- Closes the rear of a drone's fuselage and carries its pusher engine on four rubber mounts.
- Datum: centreline and ground. The rear face is 2,135 mm behind the nose.
- Mounts: M8 studs at y ±95, z 710 and z 580, 15 mm long.
- Tail cone around it, 1.5 mm skin: outside half width 212 at z 652, crown z 758, belly z 480. It narrows toward the rear.
- Two keels, 6 mm thick with outer faces at y ±168, end in tabs 60 mm high at z 610.
- Leads and a fuel hose pass in 22 mm grommets at y ±40, z 592, made for a 12 mm wall. An ignition unit is screwed on at y -140, z 599 and 681.
- Load: 9 kg of engine and propeller, centred 150 mm behind the rear face, at 3.8 g; 24 N m of torque; the propeller's thrust, forward.
- Oil, petrol and heat from the engine. 40 a year.

The engine's weight at 3.8 g is 9 x 9.81 x 3.8 = 335 N. At 150 mm it makes 50 N m, which the mounts take over their 130 mm of height: about 390 N on the upper pair, or 195 N a stud. Plywood of 12 mm bears this through M8 tee nuts set from the front, and suits the grommets.

The panel is laser-cut, and its 10 mm tee-nut holes and 2.2 mm screw pilots are drilled. Its outline is sized for the narrower rear face, so that a square-cut edge still enters the cone.

The keels' tabs pass right through slots 60.2 high and 9 wide, and carry weight and torque into the fuselage; the thrust presses the panel against the keels' ends. The slots' extra width lies on the outer side. Paint protects the wood from oil and fuel.

The panel has to close the fuselage, as any opening would let flame, petrol and its vapour pass. So its side edges run on unbroken where the cone's deck and bilge meet, near z 654: a relief of 12 mm radius there would be a way through, and the outline is nearly straight and needs none. The slots leave a gap of 2.9 mm beside each keel tab, which is filled with thickened epoxy when the panel is glued in. The grommets' 16 mm bores leave room round the leads and the 6 mm hose, so both are packed with fuel-proof firewall sealant once these are through.

The model, in build123d:

```python
"""Firewall. It lies flat: X is the brief's y, Y is its z, and Z points aft from the middle of the thickness, so the rear face is at Z = 6."""

import math
from bisect import bisect
from build123d import *

SIDES = (-1, 1)  # left, right
HULL_WALL, BOND = 1.5, 0.15
NOSE_Z, WING_Z, BELLY_Z = 585, 740, 385
SEAM_X = 1135
CONE_X = 1870
FIREWALL_X = 2135
HULL_W, BELLY_W, DECK_FULL, HULL_LEAN, BOW_LEAN, BOW_L = 285, 172, 0.82, 0.08, 0.2, 470
HULL_ROWS = [  # x, half width at the chine, crown, keel, half width of the flat belly
    (0, 4, 589, 581, 1), (30, 42, 618, 541, 8), (60, 80, 646, 503, 18), (110, 138, 690, 458, 40), (180, 205, 746, 420, 72),
    (260, 262, 808, 398, 104), (380, 314, 886, 387, 136), (470, 331, 929, BELLY_Z, 150), (560, 335, 942, BELLY_Z, 159), (680, 329, 923, BELLY_Z, 167),
    (830, 314, 878, BELLY_Z, BELLY_W), (960, 298, 847, BELLY_Z, BELLY_W), (SEAM_X, HULL_W, 823, BELLY_Z, BELLY_W),
    (1400, HULL_W, 820, BELLY_Z, BELLY_W), (1650, HULL_W, 812, BELLY_Z, BELLY_W), (CONE_X, HULL_W, 796, BELLY_Z, BELLY_W)]
CONE_ROWS = [  # x, half width, crown, keel, flat, chine, fullness of the deck
    (1780, HULL_W + 1.5, 802, BELLY_Z - 1.5, BELLY_W + 1.5, WING_Z + 1, DECK_FULL), (CONE_X, HULL_W, 796, BELLY_Z, BELLY_W, WING_Z, DECK_FULL),
    (1950, 276, 787, 395, 162, 724, 0.9), (2050, 247, 773, 432, 135, 685, 0.98), (FIREWALL_X, 212, 758, 480, 105, 652, 0.995)]
RIM_BEVEL = 0.02
FIT = 0.1
ENGINE_Z = 680
FIREWALL_T = 12
ISOLATORS = [(s * 95, z) for s in SIDES for z in (30, -100)]
TEE_D = 10
PLY = 6
KEEL_Y = 168
FINGER = 60
FIREWALL_TAB_Z = 610
FIREWALL_SLOT = 9  # the gap beside each tab is filled with thickened epoxy
EAR = 6
UNITS = {  # length, width, height
    "autopilot": (95, 45, 32), "radio": (80, 55, 22), "backup": (110, 48, 40), "regulator": (110, 70, 38), "fuse": (96, 34, 30), "sensor": (60, 34, 26), "ignition": (70, 45, 24)}
IGNITION_SPOT = (-140, 640)
CHINE_RISE = math.atan2(WING_Z - NOSE_Z, SEAM_X)
FIREWALL_WAYS = ((-40, 592), (40, 592))
GROMMET_D = 22
IGNITION_EARS, PILOT_D = [(IGNITION_SPOT[0], IGNITION_SPOT[1] + s * (UNITS["ignition"][0] / 2 + EAR)) for s in SIDES], 2.2


def faired(rows, x):
    """The row at x, on a curve through the rows that never overshoots them."""
    rates = [[(q - p) / (b[0] - a[0]) for p, q in zip(a, b)] for a, b in zip(rows, rows[1:])]
    slopes = [rates[0], *([2 * p * q / (p + q) if p * q > 0 else 0 for p, q in zip(a, b)] for a, b in zip(rates, rates[1:])), rates[-1]]
    k = min(max(bisect([r[0] for r in rows], x) - 1, 0), len(rows) - 2)
    h = rows[k + 1][0] - rows[k][0]
    t = (x - rows[k][0]) / h
    if not 0 <= t <= 1:
        return [v + s * (x - rows[k + (t > 1)][0]) for v, s in zip(rows[k + (t > 1)], slopes[k + (t > 1)])][1:]
    return [(1 + 2 * t) * (1 - t) ** 2 * a + t * (1 - t) ** 2 * h * p + t * t * (3 - 2 * t) * b + t * t * (t - 1) * h * q for a, b, p, q in zip(rows[k], rows[k + 1], slopes[k], slopes[k + 1])][1:]


def steps(a, b, count):
    return [a + (b - a) * k / count for k in range(count + 1)]


def bezier(poles, t):
    return tuple((1 - t) ** 3 * a + 3 * t * (1 - t) ** 2 * b + 3 * t * t * (1 - t) * c + t ** 3 * d for a, b, c, d in zip(*poles))


def both_sides(run):
    """A run from the rim to the flat, the flat, and the run's mirror image."""
    back = [(-u, v) for u, v in run[::-1]]
    return [run, [run[-1], back[0]], back]


def chine_z(x):
    return NOSE_Z + x * math.tan(CHINE_RISE)


def bilge(w, chine, keel, flat, lean=HULL_LEAN):
    h = chine - keel
    return both_sides([bezier([(w, chine), (w - lean * 0.58 * h, chine - 0.58 * h), (flat + 0.7 * (w - flat), keel), (flat, keel)], t) for t in steps(0, 1, 10)])


def arch(w, chine, crown, full=DECK_FULL):
    end = math.asin(full)
    return [[(w * math.sin(a) / full, chine + (crown - chine) * (math.cos(a) - math.cos(end)) / (1 - math.cos(end))) for a in steps(end, -end, 18)]]


def nose_hull_line(x):
    w, _, keel, flat = faired(HULL_ROWS, x)
    return bilge(w, chine_z(x) - BOND, keel, flat, HULL_LEAN + BOW_LEAN * max(1 - x / BOW_L, 0) ** 2)


def nose_deck_line(x):
    w, crown, _, _ = faired(HULL_ROWS, x)
    foot = math.sqrt(1 - DECK_FULL ** 2)
    full = math.sqrt(1 - (foot + (1 - foot) * max(chine_z(x) - WING_Z, 0) / (crown - WING_Z)) ** 2)
    return arch(w * full / DECK_FULL, chine_z(x) + BOND, crown, full)


def centre_hull_line(x):
    return bilge(HULL_W, WING_Z - BOND, BELLY_Z, BELLY_W)


def cone_lines(x):
    w, crown, keel, flat, chine, full = faired(CONE_ROWS, x)
    return arch(w, chine, crown, min(full, 0.997)), bilge(w, chine, keel, flat)


def inset(line, x, side, depth, plate=0.0, rim=True):
    """The runs of line(x), moved inward by depth square to the surface, and so that a plate of that thickness fits."""
    runs = line(x)
    points, ahead, behind = ([r[0][0]] + [p for run in r for p in run[1:]] for r in (runs, line(x + 0.05), line(x - 0.05)))
    normals = [(side * (a[1] - b[1]) / math.dist(a, b), side * (b[0] - a[0]) / math.dist(a, b)) for a, b in zip(points, points[1:])]
    moved = []
    for k, p in enumerate(points):
        a, b = normals[max(k - 1, 0)], normals[min(k, len(normals) - 1)]
        size = math.hypot(a[0] + b[0], a[1] + b[1])
        n = ((a[0] + b[0]) / size, (a[1] + b[1]) / size)
        slope = sum((f - g) * m for f, g, m in zip(ahead[k], behind[k], n)) / 0.1
        d = (depth * math.hypot(1, slope) + plate / 2 * abs(slope)) * (2 / size if size < 1.9 else 1)
        moved.append((p[0] + d / n[0], p[1] + side * depth * RIM_BEVEL) if rim and k in (0, len(points) - 1) else (p[0] + d * n[0], p[1] + d * n[1]))
    starts = [sum(len(r) - 1 for r in runs[:k]) for k in range(len(runs))]
    return [moved[s:s + len(r)] for s, r in zip(starts, runs)]


def backward(runs):
    return [run[::-1] for run in runs[::-1]]


def closed(runs, put=lambda u, v: (u, v, 0)):
    """A closed wire through the runs: splines, with straight lines where they are short or don't meet."""
    edges = []
    for run, following in zip(runs, runs[1:] + runs[:1]):
        points = [Vector(put(*p)) for p in run]
        edges.append(Edge.make_line(*points) if len(run) == 2 else Edge.make_spline(points, parameters=list(range(len(run)))))
        if math.dist(run[-1], following[0]) > 1e-6:
            edges.append(Edge.make_line(points[-1], put(*following[0])))
    return Wire(edges)


def cone_section(x, depth, plate=0.0):
    """Deck and bilge of the tail cone, which meet in the chine."""
    ring = lambda s: cone_lines(s)[0] + backward(cone_lines(s)[1]) + [cone_lines(s)[0][0][:2]]
    runs = inset(ring, x, 1, depth, plate, rim=False)[:-1]
    corner = (-runs[0][-1][0], runs[0][-1][1])
    runs[0][0] = runs[-1][-1] = corner
    return runs


def frame_face(x, thickness):
    """The room inside the fuselage at x, filled right into the chines."""
    if x > CONE_X - thickness:
        runs = cone_section(x, HULL_WALL + (BOND if x > CONE_X else FIT / 2), thickness)
    elif x > SEAM_X:
        runs = inset(centre_hull_line, x, -1, HULL_WALL + FIT)
    else:
        runs = inset(nose_deck_line, x, 1, HULL_WALL + BOND, thickness) + backward(inset(nose_hull_line, x, -1, HULL_WALL + BOND, thickness))
    return Face(closed(runs))


with BuildPart() as wall:
    with BuildSketch():
        add(frame_face(FIREWALL_X - FIREWALL_T / 2, FIREWALL_T))
        with Locations(*((y, ENGINE_Z + z) for y, z in ISOLATORS)):
            Circle(TEE_D / 2, mode=Mode.SUBTRACT)
        with Locations(*((s * (KEEL_Y - PLY - FIT + FIREWALL_SLOT / 2), FIREWALL_TAB_Z) for s in SIDES)):
            Rectangle(FIREWALL_SLOT, FINGER + 2 * FIT, mode=Mode.SUBTRACT)
        with Locations(*FIREWALL_WAYS):
            Circle(GROMMET_D / 2, mode=Mode.SUBTRACT)
        with Locations(*IGNITION_EARS):
            Circle(PILOT_D / 2, mode=Mode.SUBTRACT)
    extrude(amount=FIREWALL_T / 2, both=True)

result = wall.part
```
